Please design the mount for a drive tray's handle. Datum: midway between the rails, at their front ends and half their height; y runs rearward.

It stands against the front of a plastic wall, y 7.45 to 8.85, which has a 4.3 mm hole at x 23.5, z 0 and a short slot, 2.25 mm high, at x 32.2, z 4.6. An M2.5 × 8 screw enters from behind, its head's underside at y 10.45; a rail flange with a 4.3 mm slot and a shield with a 4.4 mm hole lie between head and wall. The right rail's inner face is at x 35.1, with a pocket 1.5 mm deep, y 5.35 to 7.65, z ±5.7.

The handle's hub, up to 6 mm wide and 9.5 mm high, turns at x 32.8, y 2.2 on a 1.93 mm pin with a 2.09 mm knurl under its head. Its claw, 3.2 mm thick, reaches 7.8 mm from the pin. Shut, it points right, through a slot in the rail; it swings rearward, through an opening in the wall from x 32.8 outward, z ±2.1, and must come to rest at 65° open. The return spring needs a rest at y 5.4. Pull at the pin: 50 N, not to be carried by plastic threads. Yearly need: 200,000.

A fork, a threaded post and a stop in one small piece suit a zinc die casting, with the pin's holes drilled and reamed in line and the thread cut.

The base is a plate about 2 mm thick. Its outer end reaches 1.3 mm into the rail's pocket, so the 50 N pull goes directly into the rail. The spring's leg rests on the plate's front face.

A 4.2 mm sleeve runs 3 mm back through the wall, and the screw's head lands on its end. The joint is then metal on metal and stays tight when the plastic creeps. A tapered peg in the wall's slot keeps the bracket from turning about the screw. A boss in front gives the thread its length.

The cheeks are about 1.6 mm thick at the pin, enough for the knurl to grip. A notch between them lets the claw swing, and its side stops the claw at 65°.

The model, in CadQuery:

```python
"""Pivot bracket."""

import cadquery as cq

DRAFT = 1
PLAY = 0.2
BAY_W = 70.2
RAIL_T = 3
RAIL_IN = BAY_W / 2
RAIL_MID = RAIL_IN + RAIL_T / 2
FLANGE_FRONT = 9
FLANGE_BACK = 11.35
SCREW_Y = FLANGE_BACK - PLAY / 2  # the heads of the flange screws
BRACKET_SCREW, WAFER_H = (2.5, 6.5, 8), 0.8  # with a flat wafer head
STRIP_T = 0.15
BEZEL_BACK = FLANGE_FRONT - STRIP_T
WALL = 1.4
WALL_Y = BEZEL_BACK - WALL
NECK_X = (-33.8, 29.9)
PEG_Z = 4.6
PEG_D = 2.2
PIVOT, OPEN_ANGLE = (32.8, 2.2), 65
HUB_D, HUB_H = 6, 3.2  # a slim arm, cast with the lever
CLAW, CLAW_WAY = [(1, -1.1), (7.8, -1.1), (7.8, 0.3), (1, 2.8)], HUB_H + 1  # about the pivot
BASE_X, BASE_Y, BASE_Z = (18, RAIL_MID - PLAY), 5.4, 5.6  # its outer end hooks into the right rail
FORK_X, FORK_FRONT, FORK_Z = (NECK_X[1] + PLAY, RAIL_IN - PLAY), -1.5, (4.8, 6.6)
NUT_X, NUT_D, NUT_Y = 23.5, 5, 0.4
SLEEVE_D, SLEEVE_Y = 4.2, SCREW_Y - WAFER_H  # the screw is tightened on this sleeve, and not on plastic
KEY_X, KEY_TAPER = 32.2, 5  # a peg in a short slot keeps the bracket from turning about its screw
PIN_HOLE = 2


def across(y, x=0):
    """The plane at y, seen from the front; a positive extrusion comes forward."""
    return cq.Workplane("XZ", origin=(x, y, 0))


def behind(y, x=0, z=0):
    """The plane at y, seen from the back; a positive extrusion goes backward."""
    return cq.Workplane("ZX", origin=(x, y, z))


def both_ways(half):
    """The points of an upper half, followed by their mirror images."""
    return half + [(u, -v) for u, v in reversed(half)]


drilled = True

base = cq.Sketch().rect(BASE_X[1] - BASE_X[0], 2 * BASE_Z).vertices().fillet(0.8)
part = (
    across(WALL_Y, sum(BASE_X) / 2)
    .placeSketch(base)
    .extrude(WALL_Y - BASE_Y, taper=DRAFT)
    .faces("<Y")
    .edges()
    .chamfer(0.3)
)
part = part.union(
    across(BASE_Y, NUT_X).circle(NUT_D / 2 + 0.1).extrude(BASE_Y - NUT_Y, taper=1.5)
)
part = (
    part.edges("%CIRCLE")
    .edges(cq.selectors.NearestToPointSelector((NUT_X, BASE_Y, 0)))
    .fillet(0.5)
)

# Sleeve and peg
part = part.union(
    behind(WALL_Y, NUT_X).circle(SLEEVE_D / 2).extrude(SLEEVE_Y - WALL_Y, taper=DRAFT)
)
part = part.union(
    behind(WALL_Y, KEY_X, PEG_Z).circle(PEG_D / 2).extrude(WALL - PLAY, taper=KEY_TAPER)
)

# Fork
part = part.union(
    across(WALL_Y, sum(FORK_X) / 2)
    .rect(FORK_X[1] - FORK_X[0], 2 * FORK_Z[1])
    .extrude(WALL_Y - FORK_FRONT, taper=DRAFT)
)
part = part.faces("<Y").edges(">X").chamfer(1)
gap = (
    cq.Workplane("YZ", origin=(FORK_X[0] - 1, 0, 0))
    .polyline(both_ways([(BASE_Y, FORK_Z[0]), (FORK_FRONT, FORK_Z[0] + PLAY)]))
    .close()
    .extrude(RAIL_T + HUB_D)
    .edges("|X")
    .edges(">Y")
    .fillet(0.5)
)
part = part.cut(gap)

# The open lever's claw comes to rest on the side of this notch
notch = (
    cq.Workplane("XY", origin=(PIVOT[0], PIVOT[1], 0))
    .transformed(rotate=(0, 0, OPEN_ANGLE))
    .polyline(CLAW[2:] + [(u, -HUB_D) for u, _ in CLAW[:2]])
    .close()
    .extrude(CLAW_WAY / 2, both=True)
)
part = part.cut(notch)

if drilled:
    part = (
        part.copyWorkplane(cq.Workplane("XY", origin=(0, 0, FORK_Z[1])))
        .pushPoints([PIVOT])
        .hole(PIN_HOLE)
    )
    part = (
        part.copyWorkplane(behind(SLEEVE_Y))
        .pushPoints([(0, NUT_X)])
        .hole(BRACKET_SCREW[0])
    )

result = part
```
